A tissue processor's top cover is worktop, console and surround of the chamber's lid in one. Datum: x from the cabinet's middle, y from its front, z from the top of its sides.

- Cabinet: 710 x 540 mm. A cross rail with screws reaches z = 13.5 behind the front edge. Four screws come up through the sides' top flanges to hold the cover, at x = ±336, y = 90 and 470. Under the right half lies an air duct, its top at z = -10.
- Chamber rim: centre at x = -169, y = 219.5, z = 43, rising 10° rearward. Lid: 266 mm wide, from 152 mm ahead of that centre, bowed, to 138 mm behind; top 20.5 mm above the rim. Hinges reach 154 mm behind.
- Right front: level place for a 308 x 256 mm mat.
- Behind it, facing the operator: keypad, 294 x 84 mm, with eight 3 mm pegs and a plug for a 25 mm hole.
- Behind that: monitor, 3.3 kg, on a 300 x 168 mm mat.
- Left rear: air filter, 270 x 30 mm, drawing downward; its cover has two pegs for 8 mm holes.
- Xylene splashes.
- 400 a year.

Polypropylene bears xylene splashes, and at 400 a year one vacuum-forming mould suits a cover of this size. A 4 mm sheet thins to a wall of about 3 mm. The skirt has 2° of draft to leave the mould, and outer edges are rounded to 7.5 mm so that the sheet is not drawn thin over them.

The worktop lies at z = 21, which leaves 18 mm below it for the 13.5 mm of rail and screws. Alone, its 3 mm would sag under a leaning hand, so a polypropylene rib, 20 mm wide, 220 mm long and 18 + 10 = 28 mm high, is welded under it and stands on the duct. Four polypropylene blocks welded inside the skirt take the screws from the sides. Rib and blocks are separate parts, not in the program below. On the left the surface rises at 10° with the chamber to a plateau at z = 93, and the lid's top stands 4 mm above this slope. The opening is routed 2.5 mm clear of the lid's sides and runs 156 mm back, past the hinges.

The console rises to z = 100 at 46°. Its face is (100 - 21)/sin 46° = 110 mm long, enough for the 84 mm keypad, and the monitor stands on the flat behind. Nine 16 mm holes in the plateau take the filter's air; holes for pegs and plug are cut after forming.

The part in CadQuery (millimetres):

```python
"""Deck."""

import cadquery as cq

SIDES = (-1, 1)

HALF = 355
DEPTH = 540
FLOAT = 0.5
DECK_WALL = 3
DECK_R = 7.5
DRAFT = 2
WORKTOP, PLATEAU, CONSOLE, SLOPE, CONSOLE_SLOPE = 21, 93, 100, 10, 46
WEDGE_X, CHEEK, CONSOLE_X, CONSOLE_HALF, CONSOLE_Y = 16, 11, 177, 171, 280
COVER_X = -170
COVER_Y = 510
COVER_PEGS, DRAUGHT_HOLES = [(-150, 0), (150, 0)], [(x, 0) for x in range(-120, 121, 30)]
KEYPAD = cq.Location((CONSOLE_X, CONSOLE_Y, WORKTOP), (CONSOLE_SLOPE, 0, 0)) * cq.Location((0, 57, 0))
KEYPAD_SIZE = (284, 74)
KEYPAD_PLUG = (95, -22)
KEY_RIM = 5
KEY_PEGS = [(x, s * (KEYPAD_SIZE[1] + KEY_RIM) / 2) for x in (-135, -45, 45, 135) for s in SIDES]
POT_X, RIM_BELOW = -169, 16.5
POT = cq.Location((POT_X, 0, WORKTOP), (SLOPE, 0, 0)) * cq.Location((0, 220, -RIM_BELOW))
LID_HALF = 133
LID_CORNER = -98
LID_NOSE = -152
LID_GAP = 2.5
OPENING_REAR = 156


def holes(plane, places, d, depth=8):
    return cq.Workplane(plane).workplane(offset=1).pushPoints(places).circle(d / 2).extrude(-depth - 1)


def mound(faces, inset, radius=DECK_R):
    """The convex shape under faces, each a point and its tilts about x and y, with rounded edges."""
    body = cq.Workplane(origin=(-400, -50, -20)).box(800, 650, 170, centered=False)
    for point, about_x, about_y in faces:
        beyond = (
            cq.Workplane(origin=point)
            .transformed(rotate=(about_x, about_y, 0))
            .workplane(offset=-inset)
            .rect(2000, 2000)
            .extrude(1000)
        )
        body = body.cut(beyond)
    return body.edges("not <Z").fillet(radius - inset)


def deck_body(inset, low=FLOAT):
    steep = 90 - DRAFT
    front, rear = ((0, 0, 0), steep, 0), ((0, DEPTH, 0), -steep, 0)
    left, right = ((-HALF, 0, 0), 0, -steep), ((HALF, 0, 0), 0, steep)
    level = lambda z: ((0, 0, z), 0, 0)
    slope, console_face = ((0, 0, WORKTOP), SLOPE, 0), ((0, CONSOLE_Y, WORKTOP), CONSOLE_SLOPE, 0)
    console_sides = [((CONSOLE_X + s * CONSOLE_HALF, 0, WORKTOP), 0, s * 81) for s in SIDES]
    return (
        mound([front, rear, right, ((-20, 0, 0), 0, -steep), level(WORKTOP)], inset)
        .union(mound([front, rear, left, ((WEDGE_X, 0, 0), 0, 85), slope, level(PLATEAU)], inset))
        .union(mound([console_face, rear, ((-20, 0, 0), 0, -steep), ((60, 0, 0), 0, steep), slope, level(PLATEAU)], inset + 1))
        .union(mound([console_face, rear, level(CONSOLE), *console_sides], inset))
        .union(cheeks(inset))
        .cut(cq.Workplane(origin=(0, 0, low)).rect(2000, 2000).extrude(-200))
    )


def cheeks(inset):
    """The pad that stands proud beside the lid's front corners and runs out behind its hinge."""
    pad = (
        cq.Workplane(origin=(0, 143, -24))
        .rect(344 - 2 * inset, 286 - 2 * inset)
        .extrude(24 - inset)
        .edges("|Z")
        .fillet(44 - inset)
        .faces(">Z")
        .edges()
        .fillet(16 - inset)
    )
    return pad.val().moved(POT * cq.Location((0, LID_CORNER - 4, RIM_BELOW + CHEEK), (-2.5, 0, 0)))


def lid_opening(gap, rear, height=30):
    x, y = LID_HALF + gap, LID_CORNER - gap / 2
    opening = (
        cq.Workplane()
        .moveTo(-x, y)
        .lineTo(-x, rear)
        .lineTo(x, rear)
        .lineTo(x, y)
        .threePointArc((0, LID_NOSE - gap), (-x, y))
        .close()
        .extrude(height)
        .edges("|Z")
        .fillet(4)
    )
    return opening.val().moved(POT)


cover_plane = cq.Plane((COVER_X, COVER_Y, PLATEAU))
keypad_plane = cq.Plane(KEYPAD)

result = (
    deck_body(0)
    .cut(deck_body(DECK_WALL))
    .cut(lid_opening(LID_GAP, OPENING_REAR))
    .cut(holes(cover_plane, DRAUGHT_HOLES, 16))
    .cut(holes(cover_plane, COVER_PEGS, 8))
    .cut(holes(keypad_plane, [KEYPAD_PLUG], 25))
    .cut(holes(keypad_plane, KEY_PEGS, 3))
)
```
